I need the left half of the cover over a helicopter's gearbox. Measure y forward from the mast, z from the ground and x sideways from the middle.

- The right half is its mirror image and is bonded to it at x = 0, with 24 mm wide glass tape bonded across the seam inside.
- The nose cover meets it at y = 96, where it is 102 mm half-wide.
- The rear fairing meets it on a line from y -262, z 640 to y -152, z 400, about 94 mm half-wide.
- Posts with M4 threads end at x = 97.5, at y -75 and 74, z 540.
- A tank stands from x = 104 outwards, up to z 521. Below z 440 it reaches in to x = 82.

The joined cover drops over the swashplate, which reaches 58 mm from the mast's axis, and over a fixed post beside it, which on this side reaches x = 44 at y = 54. Motor and controllers need cooling air. It must resist sun, chemicals and vibration. Quantity: 200 a year.

The cover has to slip between posts and tank, so its skin must be thin: 1.6 mm ASA, which stands sunlight and is coloured through. It stands water-based spray too, but the aromatic solvents in some concentrates can crack it, so such splashes must be washed off at once. At 200 a year it is vacuum formed over one tool and trimmed on a router. The whole cover curves inwards below its widest line and would lock on a tool. A half pulls off sideways, helped by a slope of 0.055.

The lower edge stops at z 445, just above the tank's inward bulge. Edges to nose and fairing stand back 0.5 mm, for a 1 mm seam if the neighbours do the same. The middle edge stands back 0.1 mm for adhesive. Edges 1.6 mm thick make a weak butt joint, so the glass tape, which laps 12 mm onto each half, carries it.

Over the mast is half of an oval opening, 140 x 152 mm, which passes the 58 mm swashplate with room. The post's corner, 70 mm from the axis, clears the edge by only a little over 2 mm, so the opening can't shrink and the cover must be lowered straight. A notch joins it behind. Air leaves through a rear top vent and an 84 x 40 mm side vent. Two 9 mm holes take rubber grommets on the posts, to keep vibration from cracking the skin.

CAD program (CadQuery, mm):

```python
"""Cowl left. It lies at negative x here; the brief counts x outwards from the middle."""

import math
import cadquery as cq

HULL = [(-486, 22.5, 537, 583, 2, 2, 560), (-462, 24, 535, 585, 2, 2, 560), (-400, 41, 497, 600, 2, 2, 551), (-330, 62, 444, 617, 1.9, 2.2, 533), (-260, 83, 402, 630, 1.9, 2.5, 512),
        (-200, 94, 384, 633, 2.1, 3.3, 500), (-130, 100, 378, 632, 2.4, 4.5, 500), (-70, 102, 378, 647, 3.4, 6, 500), (0, 102, 376, 658, 4.6, 6, 500),
        (70, 102, 368, 651, 4.2, 6, 498), (150, 102, 356, 636, 3.1, 5, 492), (225, 126, 343, 621, 2.8, 3.8, 478), (300, 136, 337, 602, 2.6, 3.5, 465),
        (400, 128, 342, 564, 2.5, 3, 445), (470, 103, 353, 522, 2.3, 2.6, 432), (490, 90, 361, 506, 2.2, 2.4, 429)]
BLISTERS = [(-92, 592, 66, 44, 12), (190, 550, 56, 40, 9), (240, 540, 24, 42, -4)]  # y, z, half length, half height, rise
SKIN, DRAFT, SEAM = 1.6, 0.055, 0.5
HALVES_APART = 0.2
NOSE_Y = 96
COWL_Z = 445
FAIRING_SEAM = [(-262, 640), (-152, 400)]
MAST_HOLE, MAST_NOTCH, TOP_VENT, SIDE_VENT = (-2, 70, 76), (-72, 26, 22), (-200, 41, 38), (-160, 580, 42, 20)  # centres and half axes
SIDE_VENT_X = 62
TOP_VENT_Z = 614
COVER_POSTS = [(-75, 540), (74, 540)]
GROMMET_HOLE = 9


def polar(r, degrees):
    return r * math.cos(math.radians(degrees)), r * math.sin(math.radians(degrees))


def between(rows, station):
    """The row at a station, on curves that pass through the given rows and never overshoot them."""
    k = min(max(sum(r[0] <= station for r in rows) - 1, 0), len(rows) - 2)
    rate = lambda i: [(v - u) / (rows[i + 1][0] - rows[i][0]) for u, v in zip(rows[i], rows[i + 1])]
    slope = lambda i: [2 * p * q / (p + q) if p * q > 0 else 0 for p, q in zip(rate(max(i - 1, 0)), rate(min(i, len(rows) - 2)))]
    h = rows[k + 1][0] - rows[k][0]
    t = (station - rows[k][0]) / h
    return [(1 + 2 * t) * (1 - t) ** 2 * a + t * (1 - t) ** 2 * h * p + t * t * (3 - 2 * t) * b + t * t * (t - 1) * h * q for a, b, p, q in zip(rows[k], rows[k + 1], slope(k), slope(k + 1))]


def hull_point(station, angle):
    """A point of the covers' right side. Angles go from the keel (-90) to the ridge (90), and on into the forming tool's skirt."""
    y, half, bottom, top, above, below, mid = between(HULL, station)
    c, s = polar(1, angle)
    high, full = (top - mid, above) if s > 0 else (mid - bottom, below)
    r = (abs(c) ** full + abs(s) ** full) ** (-1 / full) if c > 0 else 1 / abs(s)
    x = half * r * c
    z = mid + (high - DRAFT * x) * r * s
    swell = sum(rise * max(0, 1 - ((y - y0) / long) ** 2 - ((z - z0) / tall) ** 2) ** 2 for y0, z0, long, tall, rise in BLISTERS)
    return cq.Vector(x + swell * c, y, z + swell * s)


def hull_section(station, inset, flat):
    points = []
    for angle in range(-105, 106, 5):
        normal = (hull_point(station + 1, angle) - hull_point(station - 1, angle)).cross(hull_point(station, angle + 1) - hull_point(station, angle - 1)).normalized()
        points.append(hull_point(station, angle) - normal * inset)
    if flat:  # an end of the loft is plane
        y = points[len(points) // 2].y
        points = [cq.Vector(p.x, y, p.z) for p in points]
    return cq.Wire.assembleEdges([cq.Edge.makeSpline(points, parameters=list(range(len(points)))), cq.Edge.makeLine(points[-1], points[0])])


def hull(first, last, inset=0):
    """The right half of the covers between two stations, solid; with the skin as inset, the forming tool."""
    count = round((last - first) / 11)
    sections = [hull_section(first + (last - first) * k / count, inset, k in (0, count)) for k in range(count + 1)]
    return cq.Workplane(obj=cq.Solid.makeLoft(sections))


def seam_y(z):
    (y0, z0), (y1, z1) = FAIRING_SEAM
    return y0 + (y1 - y0) * (z - z0) / (z1 - z0)


COWL = (-290, 124), [(seam_y(COWL_Z) + SEAM, COWL_Z), (NOSE_Y - SEAM, COWL_Z), (NOSE_Y - SEAM, 680), (seam_y(680) + SEAM, 680)]


def make_cowl_right():
    stations, side_view = COWL
    trim = cq.Workplane("YZ", origin=(HALVES_APART / 2, 0, 0)).polyline(side_view).close().extrude(200)
    posts = cq.Workplane("YZ", origin=(60, 0, 0)).pushPoints(COVER_POSTS).circle(GROMMET_HOLE / 2).extrude(60)
    half = hull(*stations).intersect(trim).cut(hull(*stations, SKIN)).cut(posts)

    # the mast's opening with its notch, and the vent behind it
    for y, across, along in (MAST_HOLE, MAST_NOTCH, TOP_VENT):
        half = half.cut(cq.Workplane("XY", origin=(0, y, TOP_VENT_Z)).ellipse(across, along).extrude(90))

    y, z, along, high = SIDE_VENT
    return half.cut(cq.Workplane("YZ", origin=(SIDE_VENT_X, y, z)).ellipse(along, high).extrude(90))


result = make_cowl_right().mirror("YZ")
```
